Two of these balls roll on the user's face, pressed on with 10 N together and at worst 50 N each. They should grip creamed skin, pulse slightly and shine like polished metal, with no seam or hole where the skin touches the dome.

Take the mouth, where the ball meets its collar, as datum, with depths going into the ball. The collar's rim has 16 sides and is 16 mm across corners. Its spigot is 14.48 mm wide at the mouth and narrows by 0.6° a side down to 13.6 mm, then to 12.8 mm across at 19.1. A groove runs along it, centred 7.3 mm from the axis and in line with a corner of the rim; its radius is 0.95 mm at the mouth and widens by 0.6° a side to 1.15 mm at the spigot's end. Bearing claws inside reach 20.85 mm deep and are 11.2 mm across at their barbs, 10.1 at their tips.

The ball centres are 34 mm apart, so keep each ball under 28 mm across. The spigot must hold against a 50 N pull. Make 200,000 a year.

A closed, shining dome with crisp edges suits one ABS moulding from a polished tool, chromed without buffing.

The ball is 25.4 mm across corners. Rings of 16 corners, each turned half a facet from the last, stand up to 0.24 mm proud of the edges between them; that gives the grip and the pulse. The widest ring's edges lie in one plane, so the mould parts there unseen. The first ring matches the collar's rim.

The socket is blind, 14.6 mm wide and drafted by 0.6°, which leaves 0.05 mm a side for glue. A round rib along it enters the collar's groove and lines up the facets. At 22.2 mm deep it clears the claws. Its floor is rounded by 5 mm; a square corner would leave only about 0.7 mm under the facets.

The mouth limits the core, so the wall is 5.3 to 5.5 mm at the equator against 2.5 to 3 in the dome. Sink must be checked on first shots.

CAD program (CadQuery, mm):

```python
"""Ball. Heights run along its axis from the ball's centre toward the dome; the mouth, the brief's datum, is at -12.6."""

from math import cos, radians, sin, tan
import cadquery as cq

BALL_R, FACETS, FACET_STEP = 12.7, 16, 18
MOUTH_R, MOUTH_Z = 8, -12.6
DOME_RINGS = [(BALL_R * cos(radians(a)), BALL_R * sin(radians(a))) for a in range(0, 90, FACET_STEP)]
BALL_RINGS = [(MOUTH_R, MOUTH_Z), (10.4, -8.4), (12.1, -4.2), *DOME_RINGS]  # radius, height
SOCKET_D, SOCKET_TOP_Z, SOCKET_ROUND, KEY_R = 14.6, 9.6, 5, 0.9
SEAT_DRAFT = 0.6
COLLAR_T = 1
COLLAR_Z = MOUTH_Z - COLLAR_T


def corners(rings, stagger):
    """The corners of the facets: each ring is turned from the last by this share of a facet."""
    rows = []
    for row, (r, z) in enumerate(rings):
        angles = [radians((k + row * stagger) * 360 / FACETS) for k in range(FACETS)]
        rows.append([cq.Vector(r * cos(a), r * sin(a), z) for a in angles])
    return rows


def ball_body():
    rings = corners(BALL_RINGS, 0.5)
    top = cq.Vector(0, 0, BALL_R)
    facets = [rings[0]]
    for k in range(FACETS):
        n = (k + 1) % FACETS
        for low, high in zip(rings, rings[1:]):
            facets += [[low[k], low[n], high[k]], [high[k], low[n], high[n]]]
        facets.append([rings[-1][k], rings[-1][n], top])
    faces = [cq.Face.makeFromWires(cq.Wire.makePolygon(points, close=True)) for points in facets]
    return cq.Workplane(obj=cq.Solid.makeSolid(cq.Shell.makeShell(faces)))


def seat(d, z):
    """The (radius, height) of a drafted seat that is d across at the collar's face."""
    return d / 2 - (z - COLLAR_Z) * tan(radians(SEAT_DRAFT)), z


def key():
    """The round rib along the ball's socket that brings the collar's facets into line."""
    return (
        cq.Workplane("XY", origin=(SOCKET_D / 2, 0, MOUTH_Z))
        .circle(KEY_R)
        .extrude(SOCKET_TOP_Z - MOUTH_Z, taper=-SEAT_DRAFT)
    )


def ball_core():
    """The socket: as wide as the mouth allows, drafted and round-ended."""
    mouth, end = seat(SOCKET_D, MOUTH_Z), (0, SOCKET_TOP_Z)
    profile = (
        cq.Sketch()
        .polygon([mouth, seat(SOCKET_D, SOCKET_TOP_Z), end, (0, MOUTH_Z), mouth])
        .vertices(">XY")
        .fillet(SOCKET_ROUND)
        .reset()
    )
    core = cq.Workplane("XZ").placeSketch(profile).revolve(360, (0, 0, 0), (0, 1, 0))
    return core.cut(key())


result = ball_body().cut(ball_core())
```
